Two brackets, one on each side, carry the spray tank between a drone's legs. That makes 5,000 a year, and one design should serve both sides.

Take the point midway between two legs as datum, with z up along them, y from leg to leg and x away from the tank. The legs lean in toward their tops, 18° from the vertical. They are 20 mm tubes at y = ±50, each with a 3.3 mm hole facing outward at z = 6. The bracket is slid on from their upper ends. The tank's mounting faces are at x = -13.5, with M4 threads at y = ±26, z = 6. The screws are driven from outside, between the legs.

A hose connector stands parallel to the legs at x = 3, with a stem 14 mm across below z = 0 and a wider body above it, 14.4 mm along x and 28.8 mm along y. On one side of the aircraft it is at y = 78, on the other at y = -78.

Tank, spray and battery weigh 15.2 kg. In a 3 g landing each bracket takes about 225 N. Chemicals drip on it.

Collars, a back and hose eyes in one piece make this a moulding, in PA6-GF30. The mould opens along the legs, so collars and eyes come out without slides. The cross holes are drilled in a jig.

Each collar is 24 mm long with a wall of about 3 mm. It is bonded to the leg, and a rivet through the outward hole secures it. The ladder's top is 6 mm below the rivet's axis and reaches 21 mm beyond the collar, so the riveter needs a nosepiece over 21 mm long and at most 11 mm across, and the rivet an extra-long mandrel, as the jaws grip it behind the nosepiece. The bond covers π x 20 x 24 = 1,500 mm² per leg, so 225 N on two legs is under 0.1 MPa.

The back is a 3.6 mm wall that joins the collars and lies flat against the tank. Its two 4.5 mm holes share the load at about 112 N each. As the legs lean, 225 x sin 18° = 70 N of it pulls the tank off the back, 35 N at each screw. At 24 mm from the leg's axis that is 840 N mm, on 19.5 x 3.6² / 6 = 42 mm³ beside the hole: 20 MPa, where damp PA6-GF30 breaks at about 100 MPa.

One mould has to serve both sides, so there is a hose eye at each end and one stays empty. Outside the legs, two rails with rungs form a ladder 10 mm high. It leaves the upper half of the back open for the screwdriver.

CAD program (FreeCAD, mm):

```python
"""Tank bracket. Two collars on the legs, a back for the tank, a ladder brace outside, and an eye at each end."""

import math
import FreeCAD as App
import Part
from FreeCAD import Vector


def tan(degrees):
    return math.tan(math.radians(degrees))


BOTH = (1, -1)
DRAFT = 1  # mouldings
FIT_DRAFT = 0.6  # moulded sockets and spigots
M4_CLEAR = 4.5
GLUE = 0.05  # least bond line
RIVET_HOLE = 3.3  # for 3.2 mm blind rivets
GEAR_D = 20
SOCKET_D = 26
LEG_Y = 50
BRACKET_HALF = 12
BRACKET_BACK = 13.5
BRACKET_HOLES_Z = 6
LADDER_RAILS, LADDER_RUNGS, TANK_SCREW_Y = (16, 32), (-21, 0, 21), 26
EYE_X, EYE_Y, EYE_D = 3, 78, 14
GEAR_BORE = GEAR_D / 2 + GLUE


def gear_socket(depth):
    """The room for a tube, from its floor at z = 0 upward."""
    room = Part.makeCone(GEAR_BORE, GEAR_BORE + depth * tan(FIT_DRAFT), depth)
    return room.fuse(Part.makeCone(GEAR_BORE, GEAR_BORE + 0.9, 0.9, Vector(0, 0, depth - 0.9)))


collar = SOCKET_D / 2 + 0.05
back = -BRACKET_BACK - 0.05
front = back + 3.6
fillet = 1.2
fillet_x = front + fillet
drop = math.sqrt((collar + fillet) ** 2 - fillet_x ** 2)
fillet_y = LEG_Y - drop


def corners(side, z):
    """The points of one end of the plan at height z, from the back round the collar to the front."""
    inset = abs(z) * tan(FIT_DRAFT)
    r = collar - inset
    share = r / (collar + fillet)
    if z < 0:
        # below, the back and the collar meet in a sharp corner
        end = start = Vector(-math.sqrt(r ** 2 - inset ** 2), side * (LEG_Y - inset), z)
    else:
        # above, the draft rounds the corner between them
        end = Vector(-collar, side * (LEG_Y - inset), z)
        start = Vector(-r, side * LEG_Y, z)
    return [
        Vector(back + inset, side * (LEG_Y - inset), z),
        end,
        start,
        Vector(fillet_x * share, side * (LEG_Y - drop * share), z),
        Vector(front - inset, side * fillet_y, z),
    ]


def plan_end(side, z):
    inset = abs(z) * tan(FIT_DRAFT)
    corner, end, start, tangent, inner = corners(side, z)
    edges = [Part.makeLine(corner, end)]
    if z > 0:
        diagonal = inset * math.sqrt(0.5)
        middle = Vector(-collar + diagonal, side * (LEG_Y - diagonal), z)
        edges.append(Part.Arc(end, middle, start).toShape())
    edges.append(Part.Arc(start, Vector(collar - inset, side * LEG_Y, z), tangent).toShape())
    edges.append(Part.Arc(tangent, Vector(fillet_x, side * (fillet_y + fillet + inset), z), inner).toShape())
    return edges


def plan(z):
    """The outline of the collars and the back at height z, drawn in by the draft."""
    left, right = corners(-1, z), corners(1, z)
    return Part.Wire([
        Part.makeLine(left[0], right[0]),
        *plan_end(1, z),
        Part.makeLine(right[4], left[4]),
        *reversed(plan_end(-1, z)),
    ])


def upper_half():
    faces = [Part.Face(plan(0)), Part.Face(plan(BRACKET_HALF))]
    turn = math.degrees(math.atan2(drop, -fillet_x))
    for side in BOTH:
        low, high = corners(side, 0), corners(side, BRACKET_HALF)
        faces += [
            Part.Face(Part.makePolygon([low[0], low[1], high[1], high[0], low[0]])),
            Part.makeLine(low[1], high[1]).revolve(low[1], Vector(0, 0, side), 90),
            Part.makeLine(low[2], high[2]).revolve(Vector(0, side * LEG_Y, 0), Vector(0, 0, -side), 360 - turn),
            Part.makeLine(low[3], high[3]).revolve(Vector(fillet_x, side * fillet_y, 0), Vector(0, 0, side), 180 - turn),
        ]
    for i in (0, 4):
        a, b = corners(-1, 0)[i], corners(1, 0)[i]
        c, d = corners(1, BRACKET_HALF)[i], corners(-1, BRACKET_HALF)[i]
        faces.append(Part.Face(Part.makePolygon([a, b, c, d, a])))
    return Part.makeSolid(Part.makeShell(faces))


def rectangle(at, length, width, z):
    x, y = at
    dx, dy = length / 2, width / 2
    return Part.makePolygon([
        Vector(x - dx, y - dy, z),
        Vector(x + dx, y - dy, z),
        Vector(x + dx, y + dy, z),
        Vector(x - dx, y + dy, z),
        Vector(x - dx, y - dy, z),
    ])


drilled = True

legs, eyes = [(0, side * LEG_Y) for side in BOTH], [(EYE_X, side * EYE_Y) for side in BOTH]
near, far = LADDER_RAILS
bracket = upper_half().fuse(Part.makeLoft([plan(0), plan(-BRACKET_HALF)], True, True)).removeSplitter()

bars = [((near, 0), 4, 2 * LEG_Y), ((far, 0), 4, 2 * LEG_Y), *[(((near + far) / 2, y), far - near, 4) for y in LADDER_RUNGS],
        *[((far / 2 + 7, side * LEG_Y), far - 9.5, 4) for side in BOTH], *[((EYE_X, side * (EYE_Y - 12.5)), 4, 9) for side in BOTH]]
added = []
for at, length, width in bars:
    narrowing = 2 * 10 * tan(DRAFT)
    added.append(Part.makeLoft([
        rectangle(at, length, width, 0),
        rectangle(at, length - narrowing, width - narrowing, -10),
    ], True, True))

cuts = []
for x, y in eyes:
    base = Vector(x, y, -10)
    added.append(Part.makeCone(EYE_D / 2 + 2.3, EYE_D / 2 + 2.5, 10, base))
    cuts.append(Part.makeCone(EYE_D / 2 + GLUE + 0.18, EYE_D / 2 + GLUE, 10, base))
bracket = bracket.multiFuse(added).removeSplitter()

for x, y in legs:
    for flip in (0, 180):
        room = gear_socket(BRACKET_HALF).rotated(Vector(0, 0, 0), Vector(1, 0, 0), flip)
        cuts.append(room.translated(Vector(x, y, 0)))
if drilled:
    for x, y in legs:
        cuts.append(Part.makeCylinder(RIVET_HOLE / 2, SOCKET_D, Vector(x, y, BRACKET_HOLES_Z), Vector(1, 0, 0)))
    for side in BOTH:
        cuts.append(Part.makeCylinder(M4_CLEAR / 2, SOCKET_D, Vector(0, side * TANK_SCREW_Y, BRACKET_HOLES_Z), Vector(-1, 0, 0)))
for tool in cuts:
    bracket = bracket.cut(tool)

result = bracket.removeSplitter()
Part.show(result)
```
